Lower half of a blotting cassette. It is loaded lying flat, the upper half is pressed straight down on it, and both stand upright in a tank.

Millimetres; x from the centre, y toward the closed end, z from the soles.
- Tank: 106 wide; the rear slides over a wire 1.5 high.
- Upper half: rim at z 28, 104.4 wide, 2.7 thick, R16, ending at y 111.5; ledges 10 wide to catch at x ±30.2, y 116.3, z 37.4, each in a loop whose mouth runs from y 111.5 at z 28 to y 117.5 at z 24.4.
- Electrode, 0.6 thick, on z 28: x ±43.3, y 21.2 to 102.6; notches 2.6 wide at x ±9.25, ±27.75. Arms 6 wide at x ±39, y 16.4, bolted M3 at z 18.5 to 0.5 contact strips.
- Seals: 2.1 wide under the rim; 8 x 2.6 x 1.8 round each arm.
- Holds 85 x 80 stack, 10 ml of 20% methanol buffer.
- Finger pinch 60 N at y 1.
- 6,000 a year.

So many seats in one piece, 6,000 times a year, call for injection moulding. I choose PC because it is stiff and still lets a hook spring.

The flange is 3.6 mm thick, so a groove 2 mm deep for the seal leaves 1.6 mm under it. A drafted wall 13 mm high stands round three sides of the stack, and chamfered ribs on its outside centre the upper half with 0.3 mm of play.

Each hook is 1.4 mm thick and stands 13.2 mm above its root. Its barb reaches 0.8 mm over the ledge, so it strains 3 x 1.4 x 0.8 / (2 x 13.2²) = 1% when it snaps.

Four posts stand in the electrode's notches and are heat-staked over its edge. The arms drop through wells into the two front feet, which are cored from the side and hold the nuts. The rear feet have a 30 degree lead-in that rides over the wire. A ribbed grip slopes away from the open end for the finger.

CAD program (CadQuery, mm):

```python
"""Cathode shell. The toes of the four end ribs stand in the plate's notches and are heat-staked over it."""

import cadquery as cq
from math import atan2, cos, radians, sin, tan

HALF, END, CORNER = 52.2, 111.5, 16  # outline at the seal
RIM, TOP = 28, 46  # heights of the seal and of the cover
WALL = 2.4
DRAFT = 1
ROOT_R = WALL / 2  # in the corners between walls
SHUT_OFF = 3  # draft of the edges along which a mould's parting steps
SLOPE = tan(radians(DRAFT))
PITCH, END_PITCH = 18.5, 17.7  # of the ribs, and of the five guides at the closed end
END_RIBS = [k * PITCH for k in (-1.5, -0.5, 0.5, 1.5)]
LOOP_X = 30.2
LOOP_END = 119
STOP_Y, STOP_W = 20.2, 1.6  # ribs that end the blot area
RING, STROKE, RIB_W, RELIEF = 11.6, 1.3, 2, 0.7  # polarity signs and grip ribs
LEDGE_Y, LEDGE_Z = END + 4.8, 37.4  # the edge of the ledge in each loop, on which a hook catches
M3_CLEAR, NUT_TRAP = 3.4, 5.66  # ISO 273 hole; slot for an ISO 4032 nut
NUT_SEAT, WASHER_SEAT = 3.25, 3.6  # from a screw's axis to where its nut and washer lie when dropped in
BACK, FLANGE_Y = 24.4, 12.3
FLANGE_OUT = 0.3  # proud of the skirt, so that the land outside the groove fills
GROOVE_IN, GROOVE_W, GROOVE_D = 1.1, 1.8, 2  # depth
LINK_X, TRAY_Y, STOP_H = 43.7, 15.6, 2.5  # the sills' ends, the wall's ends, and the height of sills and stop ribs
GROOVE_Y = TRAY_Y - GROOVE_W - 0.1
TRAY_IN, TRAY_WALL, TRAY_H = 5.1, 2.5, 13
GUIDE_IN, GUIDE_Y = 3, 30.3  # ribs that centre the skirt
STOP_HALF, STOP_STUB, BLOT_W, BLOT_L = 35.6, 3.4, 85, 80
BLOT_Y = STOP_Y + STOP_W / 2 + 0.2
TAB_HALF, TAB_R, TAB_TIP, TAB_ROOT = 39.7, 14, -5.2, 15  # the flat grip
TAB_Z, TAB_SLOPE, TAB_T = 24.1, 31, 2.6
TAB_RIBS, TAB_RIB_X = (3.5, 8.3, 13.1), (9.8, 30)  # up the slope, and across
FOOT_X, FOOT_WALL = (33.5, 42.5), 1.8
FRONT_FOOT = [(13.5, BACK), (14.8, 0), (26, 0), (30, 8), (36, 10), (38, BACK)]
REAR_FOOT = [(72, BACK), (83, 0), (91, 0), (98, 4), (101, BACK)]  # its heel is a 30 degree lead-in that rides over the tank's bar
REAR_ROOM = [(74, BACK), (84.2, FOOT_WALL), (90.5, FOOT_WALL), (96.3, 5.1), (99.2, BACK)]
SCREW_X, SCREW_Z, SEAT_Y, CLAMP_Y = 39, 18.5, 14.5, 16.4
CLIP_ROOM = [(CLAMP_Y, BACK), (CLAMP_Y, FOOT_WALL), (40, FOOT_WALL), (40, 7), (29, 7), (28.7, 9.4), (34.4, 11.4), (36.2, BACK)]
TRAP_Y, TRAP_WALL = (18.5, 21.1), 1.8  # the slot for the clip's nut, behind its washer
HOOK_W, HOOK_T, HOOK_LOW, HOOK_RIB = 8.9, 1.4, BACK - 3, 1.7  # a hook on a ribbed bracket stands in each loop, made tall so that it springs
BARB, STEM_GAP, CATCH_PLAY = 0.8, 0.3, 0.2  # its reach over the ledge, and its play before and above it
HOOK_Y, CATCH_Z = LEDGE_Y - STEM_GAP - HOOK_T - 0.25, LEDGE_Z + CATCH_PLAY
HOOK_BACK = [(HOOK_Y + HOOK_T + (z - BACK) * SLOPE, z) for z in (HOOK_LOW, CATCH_Z)]
HEEL_Y, HEEL_H, HEEL_LEAN = END + 0.2, 4.5, 6  # before the hook, it keeps the skirt against the guides
SHEET = 0.6
CATHODE_IN = TRAY_IN + TRAY_WALL + ROOT_R + 0.1  # the plate lies flat, inside the radius at the wall's root
CATHODE_END = END - CATHODE_IN
ARM_W = 6
STAKE_H = 1
CLIP_T = 0.5
GROMMET_WALL = 1
GROMMET_SQUEEZE = 0.2
GROMMET_Z = BACK + 1


def outline(inset, front, z):
    """The module's plan at height z, round at the closed end."""
    half, end, corner = HALF - inset, END - inset, CORNER - inset
    return (
        cq.Workplane("XY", origin=(0, 0, z))
        .moveTo(-half, front)
        .lineTo(half, front)
        .lineTo(half, end - corner)
        .tangentArcPoint((half - corner, end), relative=False)
        .lineTo(corner - half, end)
        .tangentArcPoint((-half, end - corner), relative=False)
        .close()
    )


def block(x0, x1, y0, y1, z0, z1, taper=0):
    """A box that starts at z0 and narrows toward z1."""
    return (
        cq.Workplane("XY", origin=((x0 + x1) / 2, (y0 + y1) / 2, z0))
        .rect(x1 - x0, y1 - y0)
        .extrude(z1 - z0, taper=taper)
    )


def across(profile, x0, x1):
    """A side profile of (y, z) points, drawn out from x0 to x1."""
    return cq.Workplane("YZ", origin=(x0, 0, 0)).polyline(profile).close().extrude(x1 - x0)


def drafted_across(profile, x0, x1):
    """A counterclockwise side profile that narrows from x0 to x1, with sharp corners."""
    inset = abs(x1 - x0) * tan(radians(DRAFT / 2))
    narrow = []
    for (ya, za), (y, z), (yb, zb) in zip(profile[-1:] + profile[:-1], profile, profile[1:] + profile[:1]):
        a, b = atan2(z - za, y - ya), atan2(zb - z, yb - y)
        k = inset / (1 + cos(b - a))
        narrow.append((y - k * (sin(a) + sin(b)), z + k * (cos(a) + cos(b))))
    wires = [
        cq.Wire.makePolygon([cq.Vector(x, y, z) for y, z in points], close=True)
        for x, points in ((x0, profile), (x1, narrow))
    ]
    return cq.Workplane(obj=cq.Solid.makeLoft(wires, True))


def pair(shape):
    return shape.mirror("YZ", union=True)


def rib(length, thick, height, lead):
    """A drafted rib on z = 0 that reaches along +y, with a lead-in at its top."""
    fin = block(-thick / 2, thick / 2, -1, length, 0, height, DRAFT * 0.7)
    return fin.faces(">Z").edges(">Y").chamfer(lead)


def tab_top(y):
    return TAB_Z + (y - TAB_TIP) * tan(radians(TAB_SLOPE))


def tab_underside():
    """From the grip's tip to the flange, as (y, z)."""
    return [(y, tab_top(y) - TAB_T) for y in (TAB_TIP, FLANGE_Y - 0.25)] + [(FLANGE_Y, RIM)]


def cathode_grip():
    """A dam across the open end, from which the ribbed grip slopes away."""
    plan = (
        cq.Sketch()
        .push([(0, (TAB_TIP + TAB_ROOT) / 2)])
        .rect(2 * TAB_HALF, TAB_ROOT - TAB_TIP)
        .reset()
        .vertices("<Y")
        .fillet(TAB_R)
        .reset()
        .vertices(">Y")
        .fillet(1.8)
        .reset()
    )
    side = tab_underside() + [(TAB_ROOT, RIM)] + [(y, tab_top(y)) for y in (TAB_ROOT, TAB_TIP)]
    grip = (
        cq.Workplane("XY", origin=(0, 0, TAB_Z - TAB_T))
        .placeSketch(plan)
        .extrude(TOP - RIM, taper=DRAFT)
        .intersect(across(side, -HALF, HALF))
    )
    grip = grip.faces().filter(lambda f: f.normalAt().z > 0.8).edges().fillet(0.9)

    # a polarity sign in its ring, and the grip ribs, raised straight up from the slope
    lean = radians(TAB_SLOPE)
    slope = cq.Workplane(cq.Plane(origin=(0, TAB_TIP, TAB_Z), xDir=(1, 0, 0), normal=(0, -sin(lean), cos(lean))))
    sign = slope.pushPoints([(0, TAB_RIBS[1] + 0.6)])
    ribs = slope.pushPoints([(side * sum(TAB_RIB_X) / 2, y) for side in (1, -1) for y in TAB_RIBS])
    bars = sign.slot2D(RING * 0.66, STROKE).vals() + ribs.slot2D(TAB_RIB_X[1] - TAB_RIB_X[0], RIB_W).vals()
    marks = [cq.Face.makeFromWires(sign.circle(RING / 2).val(), [sign.circle(RING / 2 - STROKE * 0.8).val()])]
    marks += [cq.Face.makeFromWires(bar, []) for bar in bars]
    for mark in marks:
        raised = cq.Workplane(obj=cq.Solid.extrudeLinear(mark, cq.Vector(0, 0, RELIEF)))
        grip = grip.union(raised.faces().filter(lambda f: f.normalAt().z > 0.8).edges().fillet(0.3))
    return grip


def foot(profile):
    """A foot on the +x side, drafted on both flanks."""
    fin = across(profile, *FOOT_X).intersect(block(*FOOT_X, 0, END, BACK, -1, DRAFT / 2))
    return fin.faces("<Z").edges().fillet(0.7)


def foot_pockets():
    """The rooms in the +x feet, open to the side; the front one is open to the rear for the clip, and a channel in it seats the washer and the nut."""
    floor, high, front = FOOT_X[0] + FOOT_WALL, NUT_TRAP / 2 + TRAP_WALL, CLAMP_Y + SHEET + CLIP_T + 0.1
    upper = [
        (TRAP_Y[1] + TRAP_WALL, high),
        (front, high),
        (front, WASHER_SEAT),
        (TRAP_Y[0], WASHER_SEAT),
        (TRAP_Y[0], NUT_TRAP / 2),
        (TRAP_Y[1], NUT_TRAP / 2),
    ]
    trap = [(y, SCREW_Z + h) for y, h in upper] + [(y, SCREW_Z - h) for y, h in reversed(upper)]
    return (
        drafted_across(CLIP_ROOM, FOOT_X[1], floor)
        .union(drafted_across(REAR_ROOM, FOOT_X[1], floor))
        .cut(drafted_across(trap, floor, floor + NUT_TRAP + 0.5))
        .cut(block(floor, SCREW_X - NUT_SEAT, TRAP_Y[0], TRAP_Y[1] + 1, SCREW_Z - WASHER_SEAT, SCREW_Z + WASHER_SEAT))
    )


def arm_well():
    """A grommet's seat in the floor, over the slot that passes the +x arm."""
    wall = GROMMET_WALL - GROMMET_SQUEEZE
    flare = (RIM - GROMMET_Z) * tan(radians(DRAFT / 2))
    well = (
        cq.Workplane("XY", origin=(SCREW_X, CLAMP_Y + SHEET / 2, RIM))
        .rect(ARM_W, SHEET)
        .offset2D(wall + flare)
        .extrude(GROMMET_Z - RIM, taper=DRAFT / 2)
    )
    return well.union(
        block(SCREW_X - ARM_W / 2 - 0.2, SCREW_X + ARM_W / 2 + 0.2, CLAMP_Y - 0.1, CLAMP_Y + SHEET + 0.3, GROMMET_Z, BACK, DRAFT)
    )


def screw_room():
    """A clip screw's spot face and hole, from the front."""
    seat, hole = (
        cq.Workplane("XZ", origin=(SCREW_X, y, SCREW_Z)).circle(diameter / 2).extrude(END / 2)
        for diameter, y in ((6, SEAT_Y), (M3_CLEAR, CLAMP_Y + 0.5))
    )
    return seat.union(hole)


def groove():
    """The gasket's groove: round three sides, and inward past the ends of the wall."""
    return (
        outline(GROOVE_IN, GROOVE_Y, RIM)
        .extrude(-GROOVE_D, taper=DRAFT)
        .cut(outline(GROOVE_IN + GROOVE_W, GROOVE_Y + GROOVE_W, RIM - GROOVE_D).extrude(GROOVE_D, taper=DRAFT))
        .cut(block(-LINK_X, LINK_X, 0, TRAY_Y + 1, RIM - GROOVE_D, RIM, DRAFT))
    )


def hook_flanks(y0, y1, z):
    """A hook's width, drafted from the flange's face to z."""
    return block(LOOP_X - HOOK_W / 2, LOOP_X + HOOK_W / 2, y0, y1, RIM, z, SHUT_OFF)


def hook():
    """Snaps over a loop's ledge as the upper half is pressed straight down, and holds the closed end while the grips are pinched."""
    land, root, nose, slit = END - GROOVE_IN + 0.2, END - 6, LEDGE_Y + BARB, HOOK_Y - 1
    lean = HEEL_Y + HEEL_H * tan(radians(HEEL_LEAN))
    bracket = [(land, RIM), (land, BACK), (root, BACK), (root + 3, HOOK_LOW)]
    barb = [(nose, CATCH_Z), (nose - 0.02, CATCH_Z + 0.6), (nose - 1.3, CATCH_Z + 2.8), (HOOK_Y + 0.4, CATCH_Z + 2.8)]
    heel = [(slit, BACK), (slit - 0.1, RIM + HEEL_H + 1), (lean + 0.5, RIM + HEEL_H + 1), (lean, RIM + HEEL_H), (HEEL_Y, RIM)]
    return (
        across(bracket + HOOK_BACK + barb + [(HOOK_Y, BACK)] + heel, 0, HALF)
        .edges("|X")
        .filter(lambda e: e.Center().y > END and abs(e.Center().z - BACK) < 0.01)
        .fillet(0.45)
        .intersect(hook_flanks(root - 1, LOOP_END, HOOK_LOW).union(hook_flanks(root - 1, LOOP_END, TOP)))
        .cut(block(LOOP_X - HOOK_W / 2 + HOOK_RIB, LOOP_X + HOOK_W / 2 - HOOK_RIB, root - 1, END, HOOK_LOW, BACK, DRAFT))
    )


def cathode_moulding():
    # floor and flange, with a hook for each loop
    shell = (
        outline(-FLANGE_OUT, FLANGE_Y, RIM)
        .extrude(BACK - RIM, taper=DRAFT)
        .union(pair(hook()))
        .cut(block(1 - FOOT_X[0], FOOT_X[0] - 1, STOP_Y, END - 6, BACK, RIM - WALL))
    )
    # the wall round the stack, and its ribs
    inside = outline(TRAY_IN + TRAY_WALL - TRAY_H * SLOPE, 0, RIM + TRAY_H).extrude(-TRAY_H, taper=DRAFT)
    shell = shell.union(outline(TRAY_IN, TRAY_Y, RIM).extrude(TRAY_H, taper=DRAFT).cut(inside))
    stops = (
        cq.Workplane("XY", origin=(0, STOP_Y, RIM))
        .slot2D(2 * STOP_HALF, STOP_W)
        .pushPoints([(side * (BLOT_W + STOP_STUB) / 2, 0) for side in (-1, 1)])
        .slot2D(STOP_STUB, STOP_W)
        .extrude(STOP_H, taper=DRAFT)
    )
    shell = shell.union(stops)
    # round the tray's floor, from one stop rib to the other
    shell = shell.edges(cq.selectors.NearestToPointSelector((0, CATHODE_END, RIM))).fillet(ROOT_R)
    guide = rib(TRAY_IN - GUIDE_IN, 1.7, TRAY_H - 0.3, 1.5)
    side_guide = guide.rotate((0, 0, 0), (0, 0, 1), -90)
    for y in [TRAY_Y + 1] + [GUIDE_Y + k * PITCH for k in range(4)]:
        shell = shell.union(pair(side_guide.translate((HALF - TRAY_IN, y, RIM))))
    for k in range(-2, 3):
        shell = shell.union(guide.translate((k * END_PITCH, END - TRAY_IN, RIM)))
    end_rib = rib(1.6, 2, TRAY_H - 0.3, 1).rotate((0, 0, 0), (0, 0, 1), 180)
    for x in END_RIBS:
        shell = shell.union(end_rib.translate((x, END - TRAY_IN - TRAY_WALL, RIM)))
    # the grip, and a sill from each of its ends to the gasket
    shell = (
        shell.union(cathode_grip())
        .union(pair(block(TAB_HALF - 3, LINK_X, GROOVE_Y - 0.2, TAB_ROOT - 0.1, RIM, RIM + STOP_H, DRAFT)))
        .cut(groove())
    )
    # feet, wells for the plate's arms, screw seats
    return (
        shell.union(pair(foot(FRONT_FOOT)))
        .union(pair(foot(REAR_FOOT)))
        .cut(pair(foot_pockets()))
        .cut(pair(arm_well()))
        .cut(pair(screw_room()))
    )


staked = True

toe, over = BLOT_Y + BLOT_L, RIM + SHEET
shell = cathode_moulding()
for x in END_RIBS:
    shell = shell.union(block(x - 1, x + 1, toe, toe + 1.5, RIM, over + (0 if staked else 2.4 * STAKE_H)))
    if staked:
        shell = shell.union(block(x - 2, x + 2, toe, toe + 1.6, over, over + STAKE_H))

result = shell
```
